- Forms one 1722 mm side of a solar panel's frame. Datum: its outer and front faces.
- Holds a glass laminate 4.5 mm thick whose edge is 3.5 mm inboard, with 0.5 mm of sealant front and rear. Cells start 16 mm inboard and may not be covered.
- Depth 35 mm, for standard clamps.
- Meets the shorter sides, cut from the same profile, at 45°. A corner key's legs press in: 8.9 x 22.4 mm, 36.9 mm long, starting 1.5 mm inboard, centred 21.75 mm deep. Tooth flanks are 22.9 and 29.9 mm from the key's corner.
- Bolts to two beams, 1000 to 1300 mm apart: M8, 16 mm washers. Takes an M4 earth lug.
- Snow: 870 N at each end, plus a line load rising from zero to 3.06 N/mm at 567 mm from each end, constant between.
- Outdoors, 25 years; one million a year.

One constant section with a groove, a hollow body and a flange suits extrusion, in anodised 6061-T6.

The groove is 5.5 mm wide: laminate plus sealant. The lip reaches 11 mm inboard, which covers 7.5 mm of glass and stops 5 mm before the cells. Its front is flat for about 5.5 mm for clamps, then bevelled to shed water.

The cavity is 8.8 mm wide, and two beads leave 22.3 mm of height, so the key presses in by 0.1 mm both ways. The inner wall is staked 0.8 mm deep behind two teeth.

Bolt slots are 1180 mm apart. Bending is then 253 Nm at the bolts and 256 Nm mid-span; the slotted section, about 1300 mm³, sees 195 MPa against 240 MPa at yield. The 30 mm flange takes the washer, 1 mm clear of the wall.

Holes are pierced after anodising, so the 4.2 mm earth hole has a bare edge. That alone doesn't earth the lug, which lies on the anodised face while its M4 screw clears the hole: fit a toothed washer that bites through to bare metal. Drains empty the cavity and the flange.

The part in OpenSCAD (millimetres):

```openscad
// Long rail.

$fn = 96;

LENGTH = 1722;
DEPTH = 35;  // for 35 mm module clamps
GLASS_T = 3.2;
FILM_T = 0.5;
BACKSHEET_T = 0.3;
LIP_W = 11;
LIP_T = 2.2;
LIP_FLAT = 6;  // flat for the clamps, then bevelled to shed water
LIP_TIP = 1.2;
GROOVE_WALL = 2.4;
OUTER_WALL = 1.5;
INNER_WALL = 1.2;
SHELF_T = 2.4;
FLANGE_W = 30;
FLANGE_T = 1.6;
CAVITY_W = 8.8;
RAIL_R = 0.5;
SEAL_T = 0.5;
RECESS = [4, 0.8];
RECESS_INSET = 5.5;
SLOT = [14, 9];  // for M8 bolts with ISO 7089 washers
SLOT_INSET = 20.5;
SLOT_SPAN = 1180;  // span and overhangs bend the rail alike
EARTH_D = 4.2;  // for an M4 earth lug
DRAIN_D = 5;
DRAIN_FROM_END = 44;
KEY_GRIP = 0.1;
KEY_TEETH = 4;
TOOTH_PITCH = 7;
BEAD_R = 0.5;  // two beads in the cavity line the key up in depth
STAKES = 2;  // at each end of a rail
STAKE_L = 4.5;
STAKE_W = 10;
STAKE_DEPTH = 0.8;
BODY_W = OUTER_WALL + CAVITY_W + INNER_WALL;
CAVITY_INSET = OUTER_WALL + CAVITY_W / 2;
DRAIN_INSETS = [CAVITY_INSET, BODY_W + 2 * RAIL_R + DRAIN_D / 2];  // cavity; trough of the flange
SLOT_PLACES = [for (side = [-1, 1]) [side * SLOT_SPAN / 2, SLOT_INSET]];
KEY_W = CAVITY_W + KEY_GRIP;
TOOTH_FLANKS = [for (n = [0 : KEY_TEETH - 1]) KEY_W + n * TOOTH_PITCH];
Z_GLASS = LIP_T + SEAL_T;
Z_FILM = Z_GLASS + GLASS_T;
Z_REAR_FILM = Z_FILM + FILM_T;
Z_BACKSHEET = Z_REAR_FILM + FILM_T;
Z_REAR = Z_BACKSHEET + BACKSHEET_T;
Z_SHELF = Z_REAR + SEAL_T;
Z_CAVITY = Z_SHELF + SHELF_T;
Z_FLANGE = DEPTH - FLANGE_T;
Z_KEY = (Z_CAVITY + Z_FLANGE) / 2;
eps = 0.01;

module slot(size) {
    hull()
        for (side = [-1, 1])
            translate([side * (size[0] - size[1]) / 2, 0])
                circle(d = size[1]);
}

// Lip, glass groove, hollow body and rear flange; x runs inward and y to the rear.
module rail_section() {
    difference() {
        union() {
            // inner corners, then outer corners
            offset(r = -RAIL_R) offset(delta = RAIL_R)
                offset(r = RAIL_R) offset(delta = -RAIL_R)
                    difference() {
                        polygon([
                            [0, 0], [LIP_FLAT, 0], [LIP_W, LIP_T - LIP_TIP], [LIP_W, LIP_T],
                            [GROOVE_WALL, LIP_T], [GROOVE_WALL, Z_SHELF],
                            [BODY_W, Z_SHELF], [BODY_W, Z_FLANGE],
                            [FLANGE_W, Z_FLANGE], [FLANGE_W, DEPTH], [0, DEPTH]
                        ]);
                        translate([OUTER_WALL, Z_CAVITY])
                            square([CAVITY_W, Z_FLANGE - Z_CAVITY]);
                    }
            for (z = [Z_CAVITY, Z_FLANGE])
                translate([CAVITY_INSET, z])
                    circle(BEAD_R);
        }
        translate([RECESS_INSET, Z_SHELF])  // takes surplus silicone
            slot(RECESS);
    }
}

module mitred(length) {
    outer = length / 2 + eps;
    inner = length / 2 - FLANGE_W - eps;
    intersection() {
        rotate([90, 0, 90])
            linear_extrude(length + 2, center = true)
                children();
        translate([0, 0, -eps])
            linear_extrude(DEPTH + 2 * eps)
                polygon([
                    [-outer, -eps], [outer, -eps],
                    [inner, FLANGE_W + eps], [-inner, FLANGE_W + eps]
                ]);
    }
}

module drains(length) {
    depth = FLANGE_T + RAIL_R + BEAD_R;
    for (end = [-1, 1], inset = DRAIN_INSETS)
        translate([end * (length / 2 - DRAIN_FROM_END), inset, DEPTH - depth])
            cylinder(d = DRAIN_D, h = depth + eps);
}

module stake_wedges(length, inset) {
    translate([0, 0, Z_KEY])
        linear_extrude(STAKE_W, center = true)
            for (side = [0, 1], n = [KEY_TEETH - STAKES : KEY_TEETH - 1])
                mirror([side, 0])
                    translate([length / 2 - OUTER_WALL - TOOTH_FLANKS[n], inset])
                        polygon([
                            [0, eps], [0, -STAKE_DEPTH],
                            [STAKE_L, 0], [STAKE_L, eps]
                        ]);
}

// The inner wall is punched in behind the keys' teeth: its sheared, bare edges lock the corners and bond them for earthing.
module plain_rail(length, staked) {
    difference() {
        union() {
            mitred(length) rail_section();
            if (staked)
                stake_wedges(length, BODY_W - INNER_WALL);
        }
        drains(length);
        if (staked)
            stake_wedges(length, BODY_W);
    }
}

staked = true;

difference() {
    plain_rail(LENGTH, staked);
    translate([0, 0, Z_FLANGE - eps])
        linear_extrude(FLANGE_T + 2 * eps) {
            for (place = SLOT_PLACES)
                translate(place)
                    slot(SLOT);
            translate([0, SLOT_INSET])
                circle(d = EARTH_D);
        }
}
```
